Suction pulls the rotor of a heating pump forward. This ring turns with the rotor and takes that pull against the end of a fixed alumina bearing.

- Bearing face: 22 mm outside, 12 mm bore, flat. Distances count backward from it.
- Shaft: 11.96 mm, passing through the ring.
- Carrier: a rubber cup that turns with the shaft. Its floor is 4 mm behind the bearing. It grips the ring's outside from 1.5 mm back to the floor and is 21.2 mm inside before it stretches.
- Load: about 80 N at 3,300 rpm, estimated.
- Lubrication: only the pumped water, which surrounds the ring, at 2 to 110 °C.
- Life: ten heating seasons without service, with a start after each summer's rest.
- Quantity: 100,000 a year.

Running on alumina with nothing but water between them calls for a material that slides well by itself. Graphite does, and it is easily turned from tube and lapped flat.

The ring is 22 mm across, as wide as the bearing's end. Its 12.5 mm bore clears the shaft by 0.27 mm a side, so only the rubber carrier positions it.

Six radial grooves divide the face into pads and bring water to each. They run straight from outside to bore, 0.6 mm deep and 2.9 mm wide at the face. About 176 mm² of pad is left, so the pressure is 80 / 176 = 0.45 MPa. At the mean diameter of 17.25 mm it slides at π × 0.01725 × 55 = 3 m/s.

With a thickness of 4 mm, the rear 2.5 mm sits in the carrier and 1.5 mm stands out. The grooves lie in that free part, clear of the rubber.

The part in CadQuery (millimetres):

```python
"""Thrust ring. Round grooves part its face into pads and feed them water."""

import cadquery as cq

BEARING_D = 22
THRUST_T = 4
THRUST_BORE = 12.5
THRUST_PADS, THRUST_GROOVE_D, THRUST_GROOVE_DEPTH = 6, 4, 0.6


def ring(outer, inner, length):
    return cq.Workplane("XY").circle(outer / 2).circle(inner / 2).extrude(length)


thrust = ring(BEARING_D, THRUST_BORE, THRUST_T)
groove = (
    cq.Workplane("YZ", origin=(0, 0, THRUST_GROOVE_DEPTH - THRUST_GROOVE_D / 2))
    .circle(THRUST_GROOVE_D / 2)
    .extrude(BEARING_D)
)
for i in range(THRUST_PADS):
    thrust = thrust.cut(groove.rotate((0, 0, 0), (0, 0, 1), i * 360 / THRUST_PADS))

result = thrust
```
